Eight cables in a 47 mm bundle and a 48 mm conduit rise side by side through the hollow first axis of a robot, and need a smooth wall between them and the gearbox's oil. Heights are from the floor. The fixed base offers a 110 bore from 120 to 141, with a 4 mm chamfer for a 3 mm O-ring at its upper mouth and a flat seat round it, in a recess 130 across that reaches up to 146; the gearbox's 200 spigot ends at 147 above that seat, and its bore is 120. The frame turns round the part by ±170° at 100°/s, carrying a lip seal for a 110 shaft between 342 and 354. A V-ring grips the same diameter at 363 to 369. Yearly need: 1,000.

The lines need 95 mm and the gearbox leaves 120, so the bore is 100 and the body 112, which keeps 4 mm from the turning parts. Everything is round, so it is turned from C45.

The foot is 110.09 across and is pressed into the base. A 128 collar above it covers the O-ring in the chamfer and stops at 146.8, so the gearbox's spigot holds it captive with 0.2 mm of play; it needs no screws.

From 334 to 370 the tube steps down to 110. Only this land is ground and hard chromed, because the lip seal rubs there for the robot's whole life. Over the last 5 mm, up to the top at 375, the tube tapers from 110 to 104.5, and the seal slides over this lead-in when the frame is lowered. A 2 mm chamfer would be too short and too steep: it would leave the end 106 across at 45°, where a lip seal for 110 needs 104.5 at 30° or less, and the lip, which meets the tube with its open side, could fold and leak. The taper takes off 2.75 mm a side in 5 mm, which is 29°. It starts 1 mm above the V-ring, which so keeps its seat. Both ends of the bore are chamfered to spare the cable jackets.

The part in CadQuery (millimetres):

```python
"""Cable tube."""

import cadquery as cq

TIGHT = 0.09  # oversize of a shaft that is pressed into a milled or a large bore

SPIGOT = 6
DECK_UNDER, DECK_TOP = 120, 152
TUBE_D, TUBE_BORE, TUBE_TOP, TUBE_COLLAR, TUBE_SEAT = 110, 100, 375, 128, 141
LEAD_D, LEAD_L = 104.5, 5  # the taper at the top, over which the lip seal slides: 29 degrees, of 30 at most
TUBE_COLLAR_TOP, TUBE_LAND = DECK_TOP - SPIGOT + 0.8, 334

# half section (radius, height), with its chamfers of 1 at the ends and 0.5 on the collar
CABLE_TUBE = [
    (TUBE_BORE / 2, DECK_UNDER + 1),
    (TUBE_BORE / 2 + 1, DECK_UNDER),
    ((TUBE_D + TIGHT) / 2 - 1, DECK_UNDER),
    ((TUBE_D + TIGHT) / 2, DECK_UNDER + 1),
    ((TUBE_D + TIGHT) / 2, TUBE_SEAT),
    (TUBE_COLLAR / 2 - 0.5, TUBE_SEAT),
    (TUBE_COLLAR / 2, TUBE_SEAT + 0.5),
    (TUBE_COLLAR / 2, TUBE_COLLAR_TOP - 0.5),
    (TUBE_COLLAR / 2 - 0.5, TUBE_COLLAR_TOP),
    (TUBE_D / 2 + 1, TUBE_COLLAR_TOP),
    (TUBE_D / 2 + 1, TUBE_LAND),
    (TUBE_D / 2, TUBE_LAND),
    (TUBE_D / 2, TUBE_TOP - LEAD_L),
    (LEAD_D / 2, TUBE_TOP),
    (TUBE_BORE / 2 + 1, TUBE_TOP),
    (TUBE_BORE / 2, TUBE_TOP - 1),
]

result = cq.Workplane("XZ").polyline(CABLE_TUBE).close().revolve(360, (0, 0), (0, 1))
```
